The exhaust share of a cabinet's airflow is set once, at commissioning, by partly covering its round outlet.

Datum: the outlet's axis, at the underside of a flat steel cover.
- Outlet bore: 217.6 mm.
- The closure must adjust from fully clear to at least 60% covered, then stay put.
- Two slots in the cover run parallel to the adjustment, 130 mm either side of the axis. They are 4.5 mm wide and run from 118 to 262 mm to the right.
- M4 screws pass down through the slots and are tightened from above.
- Space under the cover: 35 mm deep, 430 mm to the right and 205 mm to front and rear.
- Air pushes upward with at most 100 Pa.
- Filtered indoor air, periodic fumigation.
- 1,000 needed yearly.

A flat sliding plate needs no shaft or bearing. I laser cut it from 1.2 mm DC01 and powder coat it.

The plate measures 300 mm along its travel and 290 mm across. Two 5.4 mm holes on its centreline, 260 mm apart, take M4 clinch nuts, since 1.2 mm sheet is too thin for useful M4 threads. The screws clamp the setting from above.

In the slots, the screw line moves from 120 to 260 mm from the outlet axis. The leading edge is 150 mm ahead of it, so it moves from 30 mm past the axis to 110 mm short of it. That covers about two thirds of the bore at one end and none at the other.

At the open end the far edge reaches 410 mm, inside the 430 mm limit.

The part in build123d (millimetres):

```python
"""Damper.

The origin is the centre of the plate's underside, not the outlet's axis: x runs to the right along the travel, z up.
The top face, z = 1.2, lies against the underside of the cover; the origin stands 120 to 260 mm to the right of the outlet's axis.
"""

from build123d import *

THIN = 1.2
CLINCH = {3: 4.2, 4: 5.4, 5: 6.4, 6: 8.7}  # holes for self-clinching nuts
HEIGHT = 1405
BASE = 630
TOP = BASE + HEIGHT
HOOD_H = 35
COLLAR_X = -110
EXHAUST_AT = (-40, -260)
DAMPER_SIZE = (300, 290)
DAMPER_X = 170
DAMPER_PITCH = 260


def above(spot, height):
    return spot * Pos(0, 0, height)


def behind(spot, depth):
    return spot * Location((0, 0, -depth), (180, 0, 0))


def grid(spot, x, y, nx=2, ny=2):
    return [spot * Pos(x * (i - (nx - 1) / 2), y * (j - (ny - 1) / 2)) for i in range(nx) for j in range(ny)]


ROOF = Location((*EXHAUST_AT, TOP - 2 * THIN), (180, 0, 0))
HOOD = behind(ROOF, THIN + HOOD_H)
COLLAR = HOOD * Pos(COLLAR_X - EXHAUST_AT[0])
DAMPER = COLLAR * Pos(DAMPER_X, 0, -2 * THIN)
DAMPER_SCREWS = grid(above(DAMPER, THIN), 0, DAMPER_PITCH, 1, 2)


def pierce(place, spots, d, depth=4):
    """Holes in the piece being built, which stands at place."""
    with Locations(*[place.inverse() * spot for spot in spots]):
        Cylinder(d / 2, 2 * depth, mode=Mode.SUBTRACT)


def slab(x, y, radius, t):
    with BuildPart() as part:
        with BuildSketch():
            RectangleRounded(x, y, radius)
        extrude(amount=t)
    return part.part


with BuildPart() as part:
    add(slab(*DAMPER_SIZE, 5, THIN))
    pierce(DAMPER, DAMPER_SCREWS, CLINCH[4])

result = part.part
```
